At the bow of a pool boat, a thin aluminium barrel (328.2 mm bore, 330 outside) needs a firm end that a hatch can seal on. Seen from the hull's axis, in mm: the hatch has twelve M4 screws at 158 radius, from 15° in 30° steps, and a 3 mm O-ring at 150.5 mean radius. A fairing of 332 bore laps over, with M4 screws 60 and 120° either side of the top, 4.5 ahead of the barrel's edge. Strut clamps bear 11 behind that edge, with M5 screws at (±135.5, ±19), each clamp loaded to 210 N. Two 6 mm dowels at (±20, -133) carry a tray. The barrel's edge has a notch 8.6 wide and 2.3 deep, 40° to port of the top. A battery of 65 by 94 section must pass through. One a year.

For a single ring I mill ABS plate: it takes heat-set inserts, doesn't corrode and bonds well.

The ring is 20 mm deep. A 9 mm bed, 325 mm across, leaves 1.6 mm all round for sealant, so no screw pierces the barrel. A 2 mm land centres the ring, with a key for the notch, and a 9 mm flange stops on the barrel's edge.

The O-ring groove is 4 mm wide and 2.3 mm deep, which squeezes the cord by 23%. The hatch's insert holes are blind and outside it. The clamp screws pass right through, so they sit inside the seal, with their heads sunk 8 mm.

The flange's opening is 292 mm across. Three lugs, 64 mm wide, reach in to 124 mm radius at both sides and the bottom, to back the clamps and hold the dowels. The battery still passes easily. Four pads at 165.8 mm radius support the fairing under its screws.

The model, in CadQuery:

```python
"""Hatch ring."""

from math import cos, radians, sin
import cadquery as cq

SIDES = (-1, 1)
CLEAR = {3: 3.4, 4: 4.5, 5: 5.5, 8: 8.4, 10: 10.2, 12: 12.2, 16: 16.4}
INSERT_HOLE, INSERT_DEEP = {4: 5, 5: 6}, {4: 10, 5: 12}  # the maker's holes for heat-set inserts
GROOVE_W = 4
GROOVE_DEEP = 2.3
HULL_R = 165  # the barrel
SEAM_ANGLE = 40  # welded seam, from the top toward port
RING_BED, RING_LAND, RING_FLANGE = 9, 2, 9  # bed of sealant, centring land, flange against the barrel's edge
RING_T = RING_BED + RING_LAND + RING_FLANGE
BED_R, BED_LEAD, LAND_R = 162.5, 1, 163.6
KEY_W = 8
PAD_R, PAD_ROUND, LAP_SCREW_ANGLES = 165.8, 40, [60, 120, -120, -60]  # the fairing bears on a pad under each screw
RING_BORE_R, RING_STEP_R, LUG_FROM, LUG_W, LUG_CORNER = 146, 153, 124, 64, 8
COUNTERBORE_D, COUNTERBORE_DEEP = 11.113, 8
SEAL_R = 150.5
COVER_SCREW_R, COVER_SCREWS, COVER_SCREW_START = 158, 12, 15
CLAMP_PITCH = 38
FORE_CLAMP_Y = 135.5
TRAY_Z = -119
DOWEL_LONG = 30
DOWEL_SEAT = 6.1
DOWEL_SPOTS = [(s * 20, TRAY_Z - 14) for s in SIDES]


def polar(r, angle):
    return r * cos(radians(angle)), r * sin(radians(angle))


COVER_SPOTS = [polar(COVER_SCREW_R, COVER_SCREW_START + 360 * k / COVER_SCREWS) for k in range(COVER_SCREWS)]
FORE_CLAMP_SPOTS = [(s * FORE_CLAMP_Y, t * CLAMP_PITCH / 2) for s in SIDES for t in SIDES]


def ring_opening(r, height):
    """Round; the hatch ring has a lug behind each strut clamp and one for the tray's dowels."""
    lugs = (
        cq.Workplane("XY")
        .polarArray((LUG_FROM + HULL_R) / 2, 180, 180, 3)
        .rect(HULL_R - LUG_FROM, LUG_W)
        .extrude(height)
    )
    return cq.Workplane("XY").circle(r).extrude(height).cut(lugs).edges("|Z").fillet(LUG_CORNER)


def ring_land(key_angle):
    plane = cq.Workplane("XY", origin=(0, 0, RING_BED))
    key = (
        plane.center(0, HULL_R / 2)
        .rect(KEY_W, HULL_R)
        .extrude(RING_LAND)
        .rotate((0, 0, 0), (0, 0, 1), -key_angle)
        .intersect(plane.circle(HULL_R).extrude(RING_LAND))
    )
    return plane.circle(LAND_R).extrude(RING_LAND).union(key)


def ring_flange():
    plane = cq.Workplane("XY", origin=(0, 0, RING_T - RING_FLANGE))
    pads = (
        plane.pushPoints([polar(PAD_R - PAD_ROUND, 90 - a) for a in LAP_SCREW_ANGLES])
        .circle(PAD_ROUND)
        .extrude(RING_FLANGE)
    )
    return plane.circle(HULL_R).extrude(RING_FLANGE).union(pads)


def ring_body(key_angle):
    """z runs from the end that goes into the barrel to the seal's face."""
    seal_face = cq.Workplane("XY", origin=(0, 0, RING_T))
    groove = seal_face.circle(SEAL_R + GROOVE_W / 2).circle(SEAL_R - GROOVE_W / 2).extrude(-GROOVE_DEEP)
    ring = (
        cq.Workplane("XY")
        .circle(BED_R)
        .extrude(RING_BED)
        .faces("<Z")
        .chamfer(BED_LEAD)
        .union(ring_land(key_angle))
        .union(ring_flange())
        .cut(ring_opening(RING_BORE_R, RING_T))
        .cut(ring_opening(RING_STEP_R, RING_T - RING_FLANGE))
        .cut(groove)
    )
    # blind, and outside the seal
    ring = ring.copyWorkplane(seal_face).pushPoints(COVER_SPOTS).hole(INSERT_HOLE[4], INSERT_DEEP[4])
    for a in LAP_SCREW_ANGLES:
        pad = cq.Plane(
            origin=(*polar(PAD_R, 90 - a), RING_T - RING_FLANGE / 2),
            xDir=(0, 0, 1),
            normal=(*polar(1, 90 - a), 0),
        )
        ring = ring.copyWorkplane(cq.Workplane(pad)).hole(INSERT_HOLE[4], INSERT_DEEP[4])
    return ring


body = ring_body(SEAM_ANGLE)
ring = (
    body.copyWorkplane(cq.Workplane("XY", origin=(0, 0, RING_T)))
    .pushPoints(FORE_CLAMP_SPOTS)  # inside the seal
    .cboreHole(CLEAR[5], COUNTERBORE_D, COUNTERBORE_DEEP)
)
ring = (
    ring.copyWorkplane(cq.Workplane("XY"))
    .pushPoints(DOWEL_SPOTS)
    .circle(DOWEL_SEAT / 2)
    .cutBlind(DOWEL_LONG / 2)
)

result = ring
```
